Design the fork that keeps the lower right corner of a tall panel upright on its stand.

Datum: x from the panel's middle, y from its mid-depth (rear positive), z from its underside.
- Panel: side at x 252.5, front and back at y ±32.5. Its side vents blow out at y ±20, z 38 to 116.
- Leg, welded to this part: x 245 to 295, top at z 0.
- Cross member: y ±30, top at z -8.
- Behind the panel: a steel bar 8 thick, up to z 124, at x 238.5. M6 screws pass through it at z 102 and 38, and need 2 mm of scatter each way.
- Rubber pads 4.5 thick: in front at x 238.5, z 4 to 100, with 1 mm play; at the side, y ±8, z 4 to 49, with 0.5 mm play.

A push on the panel presses 640 N rearward at z 110. The cushions below take the weight. 1,000 a year.

One plate folded to a U gives both prongs and the web between them, with no weld in the corners. I laser-cut it from 5 mm S355 and fold it at 9.5 mm inside radius.

The prongs reach 35 mm in from the web's outside. The rear one is 124 high to back the whole bar, and the front one 100 to carry its pads. Their toes run 12 mm down beside the leg, in front of and behind the cross member, and give the welds a second face besides the leg's top.

Above z 50 the web is notched 40 mm wide, just over the side pad, to let the vents blow out. That leaves the rear prong as an angle of about 35 x 24 x 5. The push bends it there with 640 N x 60 mm = 38 N·m, about 55 MPa; twist adds to that, but S355 has plenty left.

The screw holes are 10 mm, for the scatter.

CAD program (CadQuery, mm):

```python
"""Right holder. The origin lies on the outside of its web, midway between the prongs: at x 262.5, y 1.25, z 0 from the brief's datum."""

import cadquery as cq

WIDTH = 505
DEPTH = 65
MOUNT_X, KNOB_Z = 238.5, 102  # axis of the star knobs, from the panel's middle and bottom
BOLT_DROP = 64  # a bolt under each knob keeps the panel from rocking
LEG_X = 270
LEG_W = 50
HOLDER_T, HOLDER_BEND, HOLDER_X, HOLDER_PLAY = 5, 9.5, WIDTH / 2 + 10, 1
BOSS_T = 8
GUIDE_T = 4.5
HOLDER_L = DEPTH + BOSS_T + GUIDE_T + HOLDER_PLAY + 2 * HOLDER_T
PRONG_W, FRONT_PRONG, REAR_PRONG, NOTCH_L, NOTCH_Z, NOTCH_R, TOE_W, TOE_H = 35, 100, 124, 40, 50, 12, 47, 12
KNOB_HOLE = 10  # leaves knob and bolt 2 mm each way for the welded stand's scatter


def box_section(w, h, wall, r, length):
    outer = cq.Workplane("XY").rect(w, h).extrude(length).edges("|Z").fillet(r)
    inner = cq.Workplane("XY").rect(w - 2 * wall, h - 2 * wall).extrude(length).edges("|Z").fillet(r - wall)
    return outer.cut(inner)


def prong(height, length):
    """A holder's flange, from the outside of its web (x = 0); its toe reaches down beside the leg."""
    heel = LEG_X - LEG_W / 2 - HOLDER_X - 0.5
    points = [(0, 0), (0, height), (-PRONG_W, height), (-PRONG_W, TOE_H), (-TOE_W, -TOE_H), (heel, -TOE_H), (heel, 0)]
    body = cq.Workplane("XZ").polyline(points).close().extrude(length)
    for x, z, r in [(-PRONG_W, TOE_H, 30), (-PRONG_W, height, 4), (-TOE_W, -TOE_H, 2)]:
        corner = cq.selectors.NearestToPointSelector((x, -length / 2, z))
        body = body.edges("|Y").edges(corner).fillet(r)
    return body


prongs = prong(FRONT_PRONG, HOLDER_L).union(prong(REAR_PRONG, -HOLDER_L))

notch = (
    cq.Workplane("YZ")
    .center(0, NOTCH_Z + REAR_PRONG / 2)
    .rect(NOTCH_L, REAR_PRONG)
    .extrude(-HOLDER_T)
    .edges("|X")
    .fillet(NOTCH_R)
)

knob_holes = (
    cq.Workplane("XZ", origin=(MOUNT_X - HOLDER_X, HOLDER_L / 2, KNOB_Z))
    .pushPoints([(0, -drop) for drop in (0, BOLT_DROP)])
    .circle(KNOB_HOLE / 2)
    .extrude(HOLDER_T)
)

holder = (
    box_section(2 * TOE_W, HOLDER_L, HOLDER_T, HOLDER_BEND + HOLDER_T, REAR_PRONG + TOE_H)
    .translate((-TOE_W, 0, -TOE_H))
    .intersect(prongs)
    .cut(notch)
    .cut(knob_holes)
)

result = holder
```
